- **Job:** hold 10 kg of silicon while it melts and is drawn up as a crystal. One run, then scrap.
- **Neighbour:** a graphite cup on a vertical axis, bore 255.5 to 256 mm, turning at up to 20 rpm. Its seat will be turned to match your underside and carries the load, about 100 N.
- **Datum:** the lowest point of that seat. Nothing may stand above 210 mm from it.
- **Contents:** 7 litres of cold lumps, then 3.9 litres of melt with at least 60 mm of bare wall above. The last melt must run to the axis.
- **Environment:** up to 1,450 °C, vacuum, then argon at 20 mbar. The melt dissolves up to 2 mm of the inner face, which must not release chips or add more than 1 ppm of metals.
- **Handling:** gloved hands, under 3 kg empty. It must right itself on a bench from a 15° tilt.
- **Quantity:** 6,000 a year.

The melt will dissolve some of whatever holds it, so I choose quartz glass, which gives it mainly silicon and oxygen. The wall is 6 mm: 2.5 mm of clear glass inside, deeper than the 2 mm of wear, and white bubbled glass behind to spread the heat. Wear of 2 mm puts about 0.43 kg of glass into the 10 kg of silicon, so the quartz sand it is made from may hold at most 20 ppm of metals: that adds 0.9 ppm, against the 1 ppm allowed.

Quartz sand is spun against the wall of a turning mould and arc-fused in one heat, with suction through the mould to clear the inner zone of bubbles; the rim is then diamond-ground. That suits a round body with an even wall, so the inner profile is the outer one offset by 6 mm.

The outside diameter is 254 mm. At +1 mm it still enters the 255.5 mm bore. The underside is a sphere of 254 mm radius, which drains the melt to the axis and rocks the empty cup upright. A 63.5 mm corner leads tangentially into the straight wall.

At 190 mm high it holds 7.6 litres, leaves 80 mm of wall above the melt and weighs 2.2 kg. The flat rim has 1 mm chamfers on both edges against chipping.

The model, in build123d:

```python
"""Crucible. One wall with no joint: glazed and clear toward the melt, white behind with bubbles that spread the heat."""

from build123d import *

DIAMETER = 254  # seats in a 10 inch graphite susceptor of bore 255.5 to 256
RADIUS = DIAMETER / 2
HEIGHT = 190
WALL = 6  # as at the rim; even through corner and bottom
CORNER_RADIUS = DIAMETER / 4
BOTTOM_RADIUS = DIAMETER  # spherical underside
RIM_CHAMFER = 1  # both edges, against chipping


def half_section(inset=0):
    """All that lies inset or more inside the outer face, from the axis outward and up to the rim."""
    with BuildSketch() as section:
        with Locations((0, BOTTOM_RADIUS)):
            Circle(BOTTOM_RADIUS - inset)
        Rectangle(RADIUS - inset, HEIGHT, align=Align.MIN, mode=Mode.INTERSECT)
        corner = section.vertices().group_by(Axis.X)[-1].sort_by(Axis.Y)[0]
        fillet(corner, CORNER_RADIUS - inset)
    return section.sketch


with BuildPart() as crucible:
    with BuildSketch(Plane.XZ):
        add(half_section())
        add(half_section(inset=WALL), mode=Mode.SUBTRACT)
    revolve(axis=Axis.Z)
    rim = crucible.faces().sort_by(Axis.Z)[-1]
    chamfer(rim.edges(), RIM_CHAMFER)

result = crucible.part
```
